- Pulls a server drive into its socket and levers it out again; it also forms the drive's front, through which cooling air must pass.
- Datum: the hinge axis, a vertical 2 mm pin in the drive's holder. "Ahead" is toward the user.
- Bay frame: 1 mm steel, its edge 8 mm to the side of the axis, its front face 0.5 mm behind it with the drive seated.
- The socket grips over 4.2 mm, with up to 40 N.
- The holder's face is 3.5 mm ahead; its recess is 12.2 mm high.
- Slots at the lever's mid-height, at least 4.9 mm high, let its short end swing through the holder and the bay's side wall.
- A sprung hook on the holder starts 51.6 mm from the axis, on the side away from the frame's edge, with its underside 2 mm ahead.
- A spring of 4 mm bore presses 13 mm from the axis.
- A stop rib stands 6.2 mm from the axis, 3.5 to 8 mm behind it.
- 40,000 a year.

The frame's edge can serve for both directions if the lever straddles it. I give the short end a fork 4 mm thick: a claw behind the sheet, which draws the drive in, and a pawl in front, which pushes it out. The pawl's tip is 11 mm from the axis. Over 36 degrees it moves the drive about 5 mm, more than the socket's grip, and the claw has then swung clear of the edge.

The long arm is 3 mm thick and 11.4 mm high and ends in a tongue that reaches 1 mm under the hook. A pull near its end, 50 mm out, needs about 9 N for 40 N at the pawl.

The pawl and the windowed part of the arm are the weak places. With 40 N at 4.5 mm from its root, a section 4 x 2.7 mm sees about 37 MPa. At the window nearest the axis the arm is down to two strips, each 2.2 mm high and 2.9 mm thick; the pull of 8.8 N, 28.6 mm further out, bends them to about 41 MPa. Glass-filled nylon PA6-GF30 takes that; unfilled plastics would creep sooner.

A heel meets the stop rib at 36 degrees, and a 3.6 mm peg holds the spring. Four windows of 4.2 x 7 mm let air in.

CAD program (OpenSCAD, mm):

```openscad
/*
Carrier lever.

x = 0 is the drive's middle, y = 0 lies 520 mm behind the bay frame's front face, z = 0 is the lever's mid-height.
+y is ahead. The hinge axis stands at LEVER_AT.
*/

$fn = 96;
eps = 0.01;

DRAFT = 0.7;
LEVER_WINDOWS = [-7, -0.5, 6, 12.5];
LEVER_AT = [-30.5, 520.5];
LEVER_H = 11.4;
// claw and pawl straddle the bay frame's sheet
CLAW = [-40.5, 518.8];
PAWL = [-41.5, 521.3];
HOOK_X = 21.1;
HOOK_LAP = 1;
CARRIER_Y = [511, 524];
LEVER_HEEL = [2.4, -7.3];
LEVER_SPRING = [-17.5, 512.5, 521];

x = LEVER_AT[0];
y = LEVER_AT[1];
face = CARRIER_Y[1];
heel = y + LEVER_HEEL[1];
tip = HOOK_X + HOOK_LAP;
right = x + LEVER_HEEL[0];

function xy(p) = [p[0], p[1]];
function unit(v) = v / norm(v);

// The arc of radius r that rounds corner p between its neighbours a and b.
function arc(a, p, b, r) =
    let (
        u = unit(a - p),
        v = unit(b - p),
        angle = acos(u * v),
        centre = p + unit(u + v) * r / sin(angle / 2),
        start = p + u * r / tan(angle / 2) - centre,
        from = atan2(start[1], start[0]),
        turn = sign(u[1] * v[0] - u[0] * v[1]) * (180 - angle),
        steps = ceil($fn * abs(turn) / 360)
    )
    [for (i = [0:steps]) let (t = from + turn * i / steps) centre + r * [cos(t), sin(t)]];

// A polygon; a third number rounds its corner.
module outline(points) {
    n = len(points);
    polygon([
        for (i = [0:n - 1])
            let (p = points[i])
            each len(p) > 2
                ? arc(xy(points[(i + n - 1) % n]), xy(p), xy(points[(i + 1) % n]), p[2])
                : [p]
    ]);
}

// A convex moulded profile, drafted both ways from the middle of its height.
module both(profile, height, draft = DRAFT) {
    hull() {
        linear_extrude(eps, center = true)
            outline(profile);
        linear_extrude(height, center = true)
            offset(delta = -height / 2 * tan(draft))
                outline(profile);
    }
}

// convex profiles that overlap, so that the draft keeps the inner corners sharp
hub = [[x - 2.4, face, 2.3], [x - 2.4, y - 2.4, 1], [right, y - 2.4], [right, face]];
foot = [[x - 0.6, y], [x - 0.6, heel], [right, heel], [right, y]];
bar = [[x + 0.5, face], [x + 0.5, face - 3], [HOOK_X - 0.35, face - 3], [HOOK_X - 2.6, face]];
neck = [[HOOK_X - 3, face - 1.6], [HOOK_X - 3, face - 3], [HOOK_X - 0.1, face - 3], [HOOK_X - 0.1, face - 1.6]];
tongue = [
    [HOOK_X - 1.4, face - 3.4], [HOOK_X - 0.1, face - 3.4],
    [tip, face - 1.9], [tip, face - 1.6], [HOOK_X - 1.4, face - 1.6]
];
fork = [
    [x, face],
    [PAWL[0], PAWL[1] + 2, 0.6],
    [PAWL[0], PAWL[1], 0.5],
    [-36.5, PAWL[1] - 0.4, 0.6],
    [-36.5, CLAW[1], 0.6],
    [CLAW[0], CLAW[1], 0.4],
    [CLAW[0] + 0.6, CLAW[1] - 2.4, 0.6],
    [-34, CLAW[1] - 3],
    [x + 1, y - 3]
];

module spring_peg() {
    translate([LEVER_SPRING[0], face - 2.5, 0])
        rotate([90, 0, 0])
            cylinder(h = 3, r1 = 3.6 / 2, r2 = 3.6 / 2 - 3 * tan(3));
}

module windows() {
    for (at = LEVER_WINDOWS)
        translate([at - 4.2 / 2, face - 4, -7 / 2])
            cube([4.2, 4 + eps, 7]);
}

module pivot() {
    translate(LEVER_AT)
        cylinder(h = 2 * LEVER_H, d = 2.2, center = true);
}

module lever() {
    difference() {
        union() {
            for (profile = [hub, foot, bar, neck, tongue])
                both(profile, LEVER_H);
            spring_peg();
            // the claw draws the drive home, the pawl levers it out
            linear_extrude(4, center = true)
                outline(fork);
        }
        windows();
        pivot();
    }
}

lever();
```
